- Fixes the end of a robot's upper-arm tube to a joint.
- Heights from the joint's face: 116 mm across, with a 90 mm bore 7 mm deep, and ten M4 threads on a 101 mm circle, every 30° but not at 0° and 180°. Cap screws are put in from the tube's side; their heads are 7 mm across.
- An M3 locating screw points inward at 0° and −3.3 mm, ending 41.7 mm from the axis.
- The tube is aluminium, 86 mm outside, and bored to 80.6 mm for 21 mm. Its end is at +7 mm. A 4 mm cross pin sits in it at 0° and +15 mm.
- Supply wires pass through the middle.
- Worst load 195 N m, in bending or twist.
- Indoors; 3,000 a year.

Pilot, face and plug must run true to each other, or the arm's axes go astray. The piece is therefore turned from thick tube, which also gives the 72 mm way for the wires.

A spigot 6 mm long centres it in the joint. The flange is 4 mm thick. Ten M4 share the bending: in the weaker direction the outermost sees 195 × 0.866 / (4 × 0.0505) = 836 N, well under its preload of about 4 kN. Beyond the flange a cone leads into the tube, and its foot stays 1 mm clear of the screw heads.

The plug enters the tube by 20 mm with a 0.04 mm gap for adhesive. In bending the bond's highest shear is about 2 MPa, in twist 1 MPa. The cross pin sets the tube's angle and backs up the bond. A blind hole in the spigot takes the locating screw, in line with the pin.

The part in FreeCAD (millimetres):

```python
"""Tube flange."""

import math
import FreeCAD as App
import Part
from FreeCAD import Vector


class Size:
    """The sizes of one joint. Radii are about its axis, heights from its output face; the port looks along +x."""

    def __init__(self, neck, bolt_r, bolt_step, pilot, align_length):
        self.neck = neck
        self.bolt_r = bolt_r
        self.bolt_step = bolt_step
        self.pilot = pilot
        self.align_length = align_length


BOND = 0.04
PILOT_PLAY = 0.035
LEAD_IN = 0.5
EDGE = 0.3
CLEAR = {3: 3.4, 4: 4.5, 5: 5.5, 6: 6.6, 8: 8.5, 12: 14}
SPIGOT = 6
ALIGN_AT = 3.3
ALIGN_HOLE = 3.1
ALIGN_ROOM = 0.8
LARGE = Size(neck=58, bolt_r=50.5, bolt_step=30, pilot=45, align_length=16)
UPPER_R, UPPER_WALL, UPPER_FLANGE, UPPER_COLLAR = 43, 3, 4, 7
TUBE_LAP, TUBE_SKIM = 20, 0.3  # the tubes' ends are bored for their plugs
TUBE_PIN_AT = 8
UPPER_PIN = 4


def sin(angle):
    return math.sin(math.radians(angle))


def cos(angle):
    return math.cos(math.radians(angle))


def circle(r, angles, z=0):
    return [Vector(r * cos(a), r * sin(a), z) for a in angles]


UP, INWARD = Vector(0, 0, 1), Vector(-1, 0, 0)


def broken(corners):
    """The points of an outline (r, z); a third number breaks that corner by a chamfer."""
    points = []
    for before, corner, after in zip(corners[-1:] + corners[:-1], corners, corners[1:] + corners[:1]):
        here = Vector(corner[0], 0, corner[1])
        if len(corner) > 2:
            for p in (before, after):
                way = Vector(p[0], 0, p[1]) - here
                way.normalize()
                points.append(here + way * corner[2])
        else:
            points.append(here)
    return points


def section(corners):
    points = broken(corners)
    return Part.Face(Part.makePolygon(points + points[:1]))


def turned(corners, holes):
    """A round piece: its half section revolved, then its holes."""
    piece = section(corners).revolve(Vector(0, 0, 0), UP, 360)
    for hole in holes:
        piece = piece.cut(hole)
    return piece


def bolt_angles(j):
    """Flange screws stand in two rows, with none at 0°, where the alignment screw is, and none opposite it."""
    return [a for a in range(0, 360, j.bolt_step) if a % 180]


def align_hole(j):
    """The seat of the alignment screw."""
    depth = j.pilot + EDGE + j.align_length + ALIGN_ROOM - j.neck
    return Part.makeCylinder(ALIGN_HOLE / 2, depth, Vector(j.pilot, 0, -ALIGN_AT), INWARD)


UPPER_PLUG = UPPER_R - UPPER_WALL + TUBE_SKIM - BOND
TUBE_FLANGE_SECTION = [
    (UPPER_R - 7, -SPIGOT, 3), (LARGE.pilot - PILOT_PLAY, -SPIGOT, LEAD_IN), (LARGE.pilot - PILOT_PLAY, 0), (LARGE.neck, 0, EDGE), (LARGE.neck, UPPER_FLANGE, LEAD_IN),
    (UPPER_R + 3, UPPER_FLANGE), (UPPER_R + 1, UPPER_FLANGE + 1), (UPPER_R, UPPER_COLLAR), (UPPER_PLUG, UPPER_COLLAR),
    (UPPER_PLUG, UPPER_COLLAR + TUBE_LAP, 1), (UPPER_R - 7, UPPER_COLLAR + TUBE_LAP, LEAD_IN),
]

# flange screws
TUBE_FLANGE_HOLES = [Part.makeCylinder(CLEAR[4] / 2, UPPER_FLANGE, at, UP) for at in circle(LARGE.bolt_r, bolt_angles(LARGE))]
TUBE_FLANGE_HOLES.append(align_hole(LARGE))
# tube pin
TUBE_FLANGE_HOLES.append(Part.makeCylinder(UPPER_PIN / 2, 5, Vector(UPPER_PLUG + BOND, 0, UPPER_COLLAR + TUBE_PIN_AT), INWARD))

result = turned(TUBE_FLANGE_SECTION, TUBE_FLANGE_HOLES)
Part.show(result)
```
